Each corner of a camera quadcopter needs an arm to carry its motor. One design must fit all four corners, left and right: 800 a year. The datum is the outer root bolt, with u running outward to the motor.

- Root: M3 x 14 bolts at (0, 0) and (-21.2, ±7.5) pass through a 2 mm plate above, a 3 mm plate below and a 2.4 mm nut. The bolts must locate the arm.
- Space between the plates: up to 6 mm. Nothing may lie beyond u = -27, where the nut of a board screw may sit.
- Posts 5 mm across stand at (-30.4, 16.4) at the front and (-12.6, 16.9) at the rear, on either side.
- Motor axis at u = 97.7: M3 screws on circles of 16 to 19 mm, a shaft clip up to 6 mm, a bell up to 35 mm.
- Thrust: 20 N upward, with under 1 mm of bending.
- A blow along the arm must miss the motor.
- Three wires lie along it outdoors.

Bending decides the section. With 20 N at 97.7 mm, a 10.5 x 5 mm shank in aluminium 7075-T6 deflects 0.8 mm. The outer bolt hole leaves about 8 mm of width, which sees 60 MPa against a yield near 500 MPa.

The arm is milled from 5 mm plate and turned over, so the long edges of both faces get a 1 mm radius that won't cut the wires. Anodising protects it outdoors. The outline is symmetrical about its axis, so one piece fits either side.

The root flares to surround the inner bolts and ends at u = -25.5. The 3.1 mm holes let the bolts locate it. A pocket 4 mm deep between them saves weight where the upper plate hides it.

At the motor, four lobes carry radial slots for both screw circles round a 7 mm shaft hole. The tip runs 21.2 mm past the motor axis, 3.7 mm beyond the largest bell.

CAD program (CadQuery, mm):

```python
"""Arm. One of four like arms: flared root, straight shank, four-lobed motor pad and a point that guards the motor."""

import math
import cadquery as cq

ARM_T = 5
M3_CLEAR = 3.2
BOLT_HOLE = 3.1  # a close fit, so that its three bolts locate each arm like dowels
LEAD_IN = 0.3  # chamfer where a bolt enters
ARM_REACH, ARM_W, ARM_EDGE_R = 97.7, 10.5, 1
BOLT_BACK, BOLT_SPAN = 21.2, 15
ARM_BOLTS = [(0, 0), (-BOLT_BACK, BOLT_SPAN / 2), (-BOLT_BACK, -BOLT_SPAN / 2)]
FLARE_AT, FLARE_ANGLE, FLARE_R = -7.5, 25, 65
ROOT_END, ROOT_R = -25.5, 3  # the root's end between the plates
ROOT_POCKET, ROOT_POCKET_DEPTH = [(-22.5, 2.8, 2), (-14, 5.4, 2), (-4.4, 2.8, 2)], 4  # lightens the root between its bolts, under the clamp plate
MOTOR_CIRCLES, SHAFT_HOLE = (16, 19), 7  # M3 motor patterns on circles of 16 and 19 mm
PAD_LOBE_R, PAD_NOTCH_R, PAD_NECK_R = 4, 2.2, 8
POINT_L, POINT_ANGLE, POINT_R = 21.2, 20, 1.5
CUTTER_R = 1.25  # least inside corner of a routed outline


def tan(degrees):
    return math.tan(math.radians(degrees))


def sin(degrees):
    return math.sin(math.radians(degrees))


def both_sides(half):
    """A whole outline from its half at positive y; a corner on the centre line stays only if it is rounded."""
    return [c for c in half if c[1] or c[2]] + [(x, -y, r) for x, y, r in reversed(half) if y]


def flare(u):
    """Half the width of an arm's flared root at u."""
    return ARM_W / 2 + (FLARE_AT - u) * tan(FLARE_ANGLE)


def profile(corners, height):
    """A plate of this height with rounded corners (x, y, radius)."""
    plate = cq.Workplane("XY").polyline([c[:2] for c in corners]).close().extrude(height)
    for x, y, r in corners:
        if r:
            plate = plate.edges("|Z").edges(cq.selectors.NearestToPointSelector((x, y, height / 2))).fillet(r)
    return plate


def root_pocket():
    return profile(both_sides(ROOT_POCKET), ROOT_POCKET_DEPTH).translate((0, 0, ARM_T - ROOT_POCKET_DEPTH))


inner, outer = (d / 2 for d in MOTOR_CIRCLES)
apex = ARM_REACH + POINT_L + POINT_R / sin(POINT_ANGLE) - POINT_R
spear = [(ROOT_END, flare(ROOT_END), ROOT_R), (FLARE_AT, ARM_W / 2, FLARE_R), (apex - ARM_W / 2 / tan(POINT_ANGLE), ARM_W / 2, 0), (apex, 0, POINT_R)]

arm = profile(both_sides(spear), ARM_T)
for turn in (45, -45):
    arm = arm.union(
        cq.Workplane("XY", origin=(ARM_REACH, 0, 0))
        .slot2D(2 * outer + 2 * PAD_LOBE_R, 2 * PAD_LOBE_R, turn)
        .extrude(ARM_T)
    )
for at, radius in ((-outer - 2, PAD_NECK_R), (0, PAD_NOTCH_R), (outer + 2, CUTTER_R)):
    arm = arm.edges("|Z").filter(lambda e: abs(e.Center().x - ARM_REACH - at) < 3).fillet(radius)
arm = arm.faces("|Z").edges().fillet(ARM_EDGE_R)
arm = arm.cut(root_pocket())
arm = (
    arm.faces(">Z")
    .workplane(origin=(ARM_REACH, 0, 0))
    .hole(SHAFT_HOLE)
    .polarArray((inner + outer) / 2, 45, 360, 4)
    .slot2D(outer - inner + M3_CLEAR, M3_CLEAR)
    .cutThruAll()
)
arm = (
    arm.faces(">Z")
    .workplane(origin=(0, 0, 0))
    .pushPoints(ARM_BOLTS)
    .cskHole(BOLT_HOLE, BOLT_HOLE + 2 * LEAD_IN, 90)
)

result = arm
```
